A home switch has to be held beside the turning part of a rotary table, inside the base. It is an M12 x 1 inductive switch, 45 mm long and 30 g, with two nuts 18 mm across flats and 6 mm thick. Design its holder.

Take the table's axis and the base's ledge as datums. The ledge is level and runs from radius 760 to 845 mm. It has two M6 threads, 15 mm deep, 786 mm in front of the axis and 24 mm to either side of the middle. The switch points at the axis, 33 mm above the ledge, with its face 738 mm from the axis. A steel target sweeps past at 736 mm. Above the ledge, 138 mm are free.

During set-up the fitter must be able to shift the switch 12 mm to either side, and set its gap, through a window in front. Gear oil splashes the place. There is no load but the nuts' tightening. We need 20 a year.

An angle of 3 mm DC01 sheet is enough for a 30 g switch. It is laser cut, bent once and zinc plated.

The upright stands 762 mm from the axis, on the ledge's inner edge and 26 mm clear of the target. The foot runs 36 mm outward from it, toward the window, so its two screws lie on the fitter's side.

The switch sits in a level slot, 12.5 mm high, with 24 mm between the centres of its ends. That gives the 12 mm of shift each way, or 12 / 738 rad = 0.9° of the table's home position. Because the slot is straight and the target's path is round, the gap grows by only 0.1 mm at the ends. The gap itself is set with the two nuts, one on each side of the sheet.

The upright is 48 mm high and 70 mm wide. The nuts then bear on metal above and below the slot, even with the switch at either end of it.

CAD program (CadQuery, mm):

```python
"""Switch bracket.

Its origin is the middle of the heel, on the ledge and 762 mm in front of the table's axis; -Y points outward, to the window.
DOG_Z, the height of the switch's axis, and LEDGE_Z are measured from the base's underside.
"""

import cadquery as cq

CLEAR = {4: 4.5, 5: 5.5, 6: 6.6, 8: 9, 10: 11, 12: 13.5, 16: 17.5, 24: 26, 30: 33}  # ISO 273
HOLE_PLAY = 0.5  # on the diameter, where a piece only passes through
DOG_Z = 245
LEDGE_Z = 212
SWITCH_D = 12
BRACKET_W = 70
BRACKET_H = 48
BRACKET_FOOT = 36
BRACKET_T = 3
BRACKET_SLOT = 24
BRACKET_SCREWS = [(s * 24, -24) for s in (-1, 1)]


def angle_section(leg_u, leg_v, t):
    """The outline of a square angle, its heel at the origin."""
    return [(0, 0), (-leg_u, 0), (-leg_u, t), (-t, t), (-t, leg_v), (0, leg_v)]


# Sheet bent square at an inside radius of one thickness
bracket = (
    cq.Workplane("YZ")
    .polyline(angle_section(BRACKET_FOOT, BRACKET_H, BRACKET_T))
    .close()
    .extrude(BRACKET_W / 2, both=True)
)
bracket = bracket.edges("|X").edges(cq.selectors.NearestToPointSelector((0, 0, 0))).fillet(2 * BRACKET_T)
bracket = (
    bracket.edges("|X")
    .edges(cq.selectors.NearestToPointSelector((0, -BRACKET_T, BRACKET_T)))
    .fillet(BRACKET_T)
)

slot = (
    cq.Workplane("XZ", origin=(0, 0, DOG_Z - LEDGE_Z))
    .slot2D(BRACKET_SLOT + SWITCH_D + HOLE_PLAY, SWITCH_D + HOLE_PLAY)
    .extrude(BRACKET_T)
)
screw_holes = (
    cq.Workplane("XY")
    .pushPoints(BRACKET_SCREWS)
    .circle(CLEAR[6] / 2)
    .extrude(BRACKET_T)
)

result = bracket.cut(slot).cut(screw_holes)
```
